This cap closes the rear of a 60 mm servo motor over its encoder. Measure from the joint face backward, with +y the cable side and +z toward the output shaft.

The shield in front has a 53.97 mm spigot, 5 long, with a 1.5 mm O-ring at 2.5. Four screw heads, 5.5 mm across and 3 high, stand on its face at (17.2, -26.8) and the quarter turns. A 2.5 mm pin stands out 4.5 at (17.2, 26.8). The housing offers M3 threads at ±(26.8, -17.2), starting 3 mm in front of the joint. The encoder is 47.4 mm across and reaches back 29.4.

A cable outlet, 35 x 20 mm, sits on +y with its centre at 21 and M2.5 screws 27.5 apart; its lead needs an 8 mm opening at 23. M5 screws on a 70 mm circle must pass the corners. Keep within 60 mm square and 40 long. IP65, removable for service, 20,000 a year.

A deep cup with pockets at 20,000 a year suits die-casting in A380, with machining only at mouth, holes and outlet seat. It is 34 mm long with a 2.5 mm floor, which leaves 2.1 mm behind the encoder.

Four pockets, 3.4 deep and R3.5, swallow the shield's screw heads. They open to the joint face, so they draw straight from the die, and they stay outside the sealed bore. Two M3 x 40 screws run the full length to the housing; their heads lie flush in recesses 2.4 deep. I repeat the recess at the other two sides, where it stays empty.

The outside has 0.55° of draft, about 0.3 mm over its length, so the outlet's seat is milled 0.6 deep to give the gasket a square, flat face. The O-ring grips when the cover is pulled, hence a 6 mm wide notch in the joint face for a screwdriver. It ends outside the bore and does not cut the seal.

The part in CadQuery (millimetres):

```python
"""Encoder cover."""

import math
import cadquery as cq

FRAME = 60
FLAT = 40  # width of each side between the corner reliefs
RELIEF_R = 5
EDGE_R = 2
COVER_L = 34
STOCK = 0.4
SCREW_X, SCREW_Y = 17.2, 26.8
M3_CLEAR = 3.4
POCKET_R, POCKET_DEPTH = 3.5, 3.4  # in the cover, over the shield's screws
RECESS_R, RECESS_DEPTH = 3.7, 2.4  # in the cover: two take its screws and two stay empty
DOWEL_AT = (SCREW_X, SCREW_Y)
DOWEL_HOLE = 2.8
DOWEL_DEPTH = 5.5
PRY_X, PRY_W, PRY_H, PRY_IN = 9, 6, 1.2, 1.8  # a notch for a screwdriver in the cover's joint face
BORE = 54
SPIGOT_L = 5
LEAD, LEAD_L = 0.4, 1.1  # 20 degree lead-in
COVER_FLOOR, COVER_ID = 2.5, BORE - 2 * STOCK
SMALL_OUTLET = (20, 15.5, 6)
ENCODER_OUTLET_Z = 13
OUTLET_SCREW_X = 27.5 / 2
M25 = 2.5
M25_CORE = 2.05
OUTLET_TAP = 4.4
OUTLET_DRILL = 5.1
PAD_DEPTH = 0.6  # the cover's milled seat for its outlet
BUSH_D = 8
ENCODER_WINDOW = (0, ENCODER_OUTLET_Z - 2)


def screw_places(side, out=0):
    """The four frame screws at the right (1) or left (-1) of the sides, or places further out by out in x and y."""
    x, y = side * (SCREW_X + out), -SCREW_Y - out
    return [(x, y), (-y, x), (-x, -y), (y, -x)]


COVER_SCREWS = screw_places(-1)[1::2]


def turned(plane, *corners):
    """A solid turned about the plane's y axis from corners (diameter, height)."""
    return cq.Workplane(plane).polyline([(d / 2, h) for d, h in corners]).close().revolve(360, (0, 0, 0), (0, 1, 0))


def drafted(d, start, end, angle):
    """The (diameter, z) that a wall reaches from d at start when it leans out by angle."""
    return (d + 2 * abs(end - start) * math.tan(math.radians(angle)), end)


def drilled(d, core, tapped, depth):
    """A blind tapped hole that runs from y = 0 toward -y and ends in the drill's point."""
    return turned("XY", (0, 0), (d, 0), (d, -tapped), (core, -tapped), (core, -depth), (0, -depth - 0.18 * core))


def frame_outline():
    """The outline that housing, shield and cover share: a square with its corners relieved for the mounting screws."""
    reach = FRAME / 2 - 1
    inner = cq.selectors.BoxSelector((-reach, -reach, -1), (reach, reach, 1))
    return (
        cq.Sketch()
        .rect(FRAME, FLAT)
        .rect(FLAT, FRAME)
        .clean()
        .vertices(inner)
        .fillet(RELIEF_R)
        .reset()
        .vertices(-inner)
        .fillet(EDGE_R)
        .reset()
    )


def rounded_rect(width, height, radius):
    return cq.Sketch().rect(width, height).vertices().fillet(radius).reset()


def pry_notch(z):
    return (
        cq.Workplane("XY", origin=(0, 0, z))
        .pushPoints([(PRY_X, FRAME / 2)])
        .placeSketch(rounded_rect(PRY_W, 2 * PRY_IN, 0.8))
    )


def corner_pockets(z, side, radius):
    """Four pockets round the frame screws, open to both faces of their corners."""
    return (
        cq.Workplane("XY", origin=(0, 0, z))
        .pushPoints(screw_places(side, radius))
        .placeSketch(rounded_rect(4 * radius, 4 * radius, radius))
    )


def mouth(face, way, depth):
    """The bore that takes a spigot, with the O-ring's lead-in."""
    corners = [(0, 0), (BORE + 2 * LEAD, 0), (BORE, LEAD_L), (BORE, depth), (0, depth)]
    return turned("XZ", *[(d, face + way * z) for d, z in corners])


def cover_casting():
    """The encoder cover as cast, its end on z = 0."""
    top = COVER_L + STOCK
    cavity = (
        turned("XZ", (0, top), (COVER_ID, top), drafted(COVER_ID, top, COVER_FLOOR, -1.5), (0, COVER_FLOOR))
        .faces("<Z")
        .edges()
        .fillet(1.5)
    )
    return (
        cq.Workplane("XY", origin=(0, 0, top))
        .placeSketch(frame_outline())
        .extrude(-top, taper=0.55)
        .faces("<Z")
        .edges()
        .fillet(0.8)
        .cut(cavity)
        .cut(corner_pockets(top, 1, POCKET_R).extrude(-POCKET_DEPTH - STOCK, taper=2))
        .cut(pry_notch(top).extrude(-PRY_H - STOCK, taper=5))
        .cut(corner_pockets(0, -1, RECESS_R).extrude(RECESS_DEPTH, taper=5))
    )


joint_face = cq.Workplane("XY", origin=(0, 0, COVER_L))
# the +y side, x toward -x and y toward the shaft end
outlet_side = cq.Workplane(cq.Plane(origin=(0, FRAME / 2, 0), xDir=(-1, 0, 0), normal=(0, 1, 0)))
outlet_hole = drilled(M25, M25_CORE, OUTLET_TAP, OUTLET_DRILL)

cover = (
    cover_casting()
    .cut(joint_face.circle(FRAME).extrude(1))
    .cut(mouth(COVER_L, -1, SPIGOT_L + 0.5))
    .copyWorkplane(joint_face)
    .pushPoints(COVER_SCREWS)
    .hole(M3_CLEAR)
    .pushPoints([DOWEL_AT])
    .hole(DOWEL_HOLE, DOWEL_DEPTH)
    .copyWorkplane(outlet_side)
    .pushPoints([(0, ENCODER_OUTLET_Z)])  # the outlet's seat
    .rect(FRAME, SMALL_OUTLET[0] + 1)
    .cutBlind(-PAD_DEPTH)
    .pushPoints([ENCODER_WINDOW])
    .hole(BUSH_D, 8)
)
for side in (-1, 1):
    cover = cover.cut(outlet_hole.translate((side * OUTLET_SCREW_X, FRAME / 2 - PAD_DEPTH, ENCODER_OUTLET_Z)))

result = cover
```
